Workers drop a 0.6 kg battery into a worn controller by feel, and one of these parts on each side must steer it to the middle. Each stands on a flat nylon seat, with an M3 screw coming up through it and reaching 6 mm above; from that screw's axis the battery's flat flank is 6.0 mm inward, parallel to the part, and a strap bracket begins 9.5 mm outward, while the flank's upper edge is about 14.5 mm above the seat there, which slopes 17° along the flank. Allow for a clumsy sideways push of 50 N at the top, in dust and splashes; the yearly need is 400.

The taller the guide, the earlier it catches the battery. I make it 17 mm tall, which at its middle ends about 2.5 mm above the flank's upper edge.

It is a small post milled from 6061-T6, since repeated knocks would wear plastic and the screws need strong threads. A 50 N push at the top gives 850 N mm. About 5 mm from screw to edge, that puts some 170 N on the screws, easy for even one M3 in aluminium. The threads are 8 mm deep, so the screws can't bottom.

The inner face is flat and 24 mm long, and stands 1.1 mm off the flank. The outer side tapers to a 10 mm wide nose, 4.5 mm clear of the bracket. One screw alone would let the post turn. With the battery in, its long face would meet the flank after about 6°, but with the battery out nothing would stop it there: 50 N at the face's end turns it with 600 N mm, more than one screw's grip on nylon can be trusted to hold, and a corner would then stand in the battery's way. So the post has a second M3 thread like the first, 7 mm from it along the post. Over 7 mm, 600 N mm is 86 N across each screw, and with the push itself at most 136 N on one, which M3 bears easily.

I ask the seat's designer for a second hole and M3 screw like the first, 7 mm from it along the flank. The same post serves both sides, turned end for end, so the second hole lies above the first on the wearer's right and below it on the left. With both holes 3.4 mm wide, their play lets a corner of the post move in by 0.9 mm at most, less than its 1.1 mm gap.

With a square inner edge at the top, a battery more than 1.1 mm off the middle would land on the post and not be steered. So that edge has a slope along its whole length, 4 mm wide and 6 mm high, which catches a battery up to 5.1 mm off. Below it the inner face is still 11 mm high, and the drilled holes end 9.5 mm up, clear of the slope. The top has no recess to lighten it, since that would break into the slope.

CAD program (build123d, mm):

```python
"""Battery guide."""

from build123d import *

CUT = Mode.SUBTRACT
TAP_DRILL = {2: 1.6, 3: 2.5, 4: 3.3, 5: 4.2, 6: 5, 12: 11}
PITCH = {2: 0.4, 3: 0.5, 4: 0.7, 5: 0.8, 6: 1, 12: 1}
BATTERY_GUIDE_H = 17
GUIDE_FACE_X, GUIDE_LEAD = -4.9, (4, 6)  # the inner face; width and height of the slope above it, which steers the battery in
GUIDE_THREAD = 8
GUIDE_SCREWS = [(0, 0), (0, 7)]  # the second keeps the post from turning


def rod(d, z0, z1, at=((0, 0),), on=Plane.XY, mode=Mode.ADD):
    with Locations(*[on.location * Pos(x, y, (z0 + z1) / 2) for x, y in at]):
        Cylinder(d / 2, abs(z1 - z0), mode=mode)


def bore(d, z0, z1, at=((0, 0),), on=Plane.XY):
    rod(d, z0, z1, at, on, CUT)


def drilled_depth(size, depth):
    return depth + 3 * PITCH[size]


def tapped(size, z, depth, way, at=((0, 0),), on=Plane.XY):
    """A blind thread, drilled three pitches deeper."""
    bore(size, z, z - way * depth, at, on)
    bore(TAP_DRILL[size], z, z - way * drilled_depth(size, depth), at, on)


def raise_(sketch, z0, z1, on=Plane.XY, mode=Mode.ADD):
    extrude(sketch.moved(on.offset(z0).location), amount=z1 - z0, dir=on.z_dir, mode=mode)


def outline(corners):
    """A sketch through corners (x, y) or (x, y, radius)."""
    with BuildSketch() as sketch:
        Polygon(*[corner[:2] for corner in corners], align=None)
        for x, y, *radius in corners:
            if radius and radius[0]:
                fillet(sketch.vertices().sort_by_distance((x, y, 0))[0], radius[0])
    return sketch.sketch


with BuildPart() as guide:
    x, top, (width, height) = GUIDE_FACE_X, BATTERY_GUIDE_H, GUIDE_LEAD
    raise_(outline([(x, -12, 1), (0, -12, 2), (5, -5, 2), (5, 5, 2), (0, 12, 2), (x, 12, 1)]), 0, top)
    # the slope's cut runs out past the post on every side
    raise_(outline([(x - width, top - 2 * height), (x + 2 * width, top + height), (x - width, top + height)]), -13, 13, Plane.XZ, CUT)
    tapped(3, 0, GUIDE_THREAD, -1, GUIDE_SCREWS)

result = guide.part
```
